- Lies under the lid of a shaker and presses on up to six stacks of microplates, so that none creeps.
- Datum: centre of the lid's flat underside, which is 272 mm in x and 322 mm in y.
- The plates are 127.76 x 85.48 mm, two by three, and cover 256 x 256 mm. Stacks differ slightly in height.
- Latches draw the lid down by 5.5 mm. Lid and tray are expected to bow and take up about 3 mm of this on average.
- Wanted: about 650 N in all; much more makes the latches hard to close.
- Blocks fill the corners beyond x = ±86.5 and y = ±135 mm. A bar runs along each end from y = ±154 mm.
- The plates pull sideways with up to 277 N, rotating at 2,200 rpm.
- Leaks and 70% ethanol must not soak in.
- 2,000 a year.

The pad works as a spring, so the foam's softness matters most. Six plates have an area of 0.0655 m², and 650 N on them is about 10 kPa. A soft closed-cell foam that gives 20 kPa at 25% reaches this at roughly 12%. In an 18 mm sheet that is 2.2 mm, close to what is left of the draw once lid and tray have bowed. The force is an estimate and needs a test, above all at the middle stacks, where the lid gives most.

A thinner sheet would turn small differences in stack height into larger differences in force. Closed cells keep liquid out.

The sheet is 272 x 304 mm, which covers every plate and stops 2 mm short of the bars. Its corners are notched beyond x = ±81 and y = ±130 mm, so it clears the blocks by about 5 mm. It is laser-cut, with 3 mm corners, and bonded to the lid.

The model, in FreeCAD:

```python
"""Lid pad. Soft closed-cell foam, 20 kPa at 25 %: the latches squeeze the load with about 650 N.

The origin is at the centre of the face that presses on the plates; the lid's underside is at z = 18."""

import FreeCAD as App
import Part
from FreeCAD import Vector

PAD_T, PAD_W, PAD_L, PAD_NOTCH = 18, 272, 304, (81, 130)  # room for two by three ANSI/SLAS plates of 127.76 x 85.48

wide = Part.makeBox(PAD_W, 2 * PAD_NOTCH[1], PAD_T, Vector(-PAD_W / 2, -PAD_NOTCH[1], 0))
long = Part.makeBox(2 * PAD_NOTCH[0], PAD_L, PAD_T, Vector(-PAD_NOTCH[0], -PAD_L / 2, 0))
sheet = wide.fuse(long).removeSplitter()

corners = [e for e in sheet.Edges if e.BoundBox.ZLength > PAD_T / 2]
sheet = sheet.makeFillet(3, corners)

result = sheet
Part.show(result)
```
